Below the pan carrier of a balance hangs a stem that a horizontal link keeps upright. Measured from the link's pin axis, the carrier's underside is 35.6 mm up, with an M5 thread of which at least 11.7 mm is free. The link is a strip 1.5 mm thick and 7 mm high, ending 3.5 mm past a hard 2 x 12 mm pin that runs crosswise; it pushes or pulls with up to 25 N. The stem passes an 18.5 mm hole in the base, 27.5 to 30 mm above the pin, and moves 1.4 mm up and down. A wire hook with 5.5 mm of M3 thread screws into its foot, carries 26 N and needs 20 mm of height below the foot; the base's underside is 35 mm below the pin. We need 10,000 a year.

The link's 25 N bends the stem most where it enters the carrier: 25 x 35.6 = 890 N mm on an M5 thread root of 4.0 mm, or about 140 MPa. I take C45 steel, which leaves more than a factor of two, turn it from 8 mm bar and nickel it. In the base's hole it has 5 mm of clearance all round.

A milled window, 2 mm wide and 10 mm high, takes the strip with 0.25 mm on each side and room to tilt. The pin's hole is reamed to 1.99 mm, so the 2 mm dowel presses in and needs no glue.

Below the window stand 6 mm of metal, tapped M3 right through for the hook. The foot is thus 11 mm below the pin, which leaves the hook its 20 mm with the stem at its lowest. The upper thread is 8.5 mm long.

CAD program (OpenSCAD, mm):

```openscad
/* Pan stem. z points up from the knife edges on which the pan yoke (the carrier) hangs, 79 mm above the pin's axis.
The check rod (the link) is pinned into it on the bench, in a V block under a press. It then goes up through the base,
and the pan yoke is screwed on to it by hand, to a depth gauge, with thread lock. */

$fn = 96;
eps = 0.01;

PITCH = [[2.5, 0.45], [3, 0.5], [4, 0.7], [5, 0.8], [6, 1], [8, 1.25], [10, 1.5]];
CHECK_Z = -79;  // check rod below the knife edges
DISC_Z = -43;
STEM_D = 8;
CLEVIS_W = 2;
CLEVIS_H = 5;
STEM_TOP = DISC_Z + 8;
STEM_END = CHECK_Z - 11;
STEM_THREAD = 5;
STEM_THREAD_L = 8.5;
PIN_D = 2;
PIN_TIGHT = 0.01;
HOOK_WIRE = 3;

// A tapped hole, drilled three pitches deeper than its length.
module tapped(size, length) {
    lead = lookup(size, PITCH);
    r = round((size - lead + 0.001) * 100) / 100 / 2;
    depth = length + 3 * lead;
    tap_depth = length + 2 * lead;
    rotate_extrude()
        polygon([[0, -eps], [size / 2, -eps], [size / 2, tap_depth], [r, tap_depth], [r, depth], [0, depth + r / tan(59)]]);
}

function post_profile(d, top, end, size, length) =
    let (r = d / 2, t = size / 2)
    [[0, top], [t - 0.7, top], [t, top - 0.7], [t, top - length - 2], [r, top - length - 2 - (r - t)], [r, end], [0, end]];

STEM = post_profile(STEM_D, STEM_TOP, STEM_END, STEM_THREAD, STEM_THREAD_L);

module stem() {
    rotate_extrude()
        polygon(STEM);
}

// window for the check rod
module window() {
    translate([0, 0, CHECK_Z])
        rotate([90, 0, 90])
            linear_extrude(height = 2 * STEM_D, center = true)
                hull()
                    for (side = [-1, 1])
                        translate([0, side * (CLEVIS_H - CLEVIS_W / 2)])
                            circle(d = CLEVIS_W);
}

module pin_hole() {
    translate([0, 0, CHECK_Z])
        rotate([90, 0, 0])
            cylinder(d = PIN_D - PIN_TIGHT, h = 2 * STEM_D, center = true);
}

difference() {
    stem();
    window();
    translate([0, 0, STEM_END])
        tapped(HOOK_WIRE, 6);
    pin_hole();
}
```
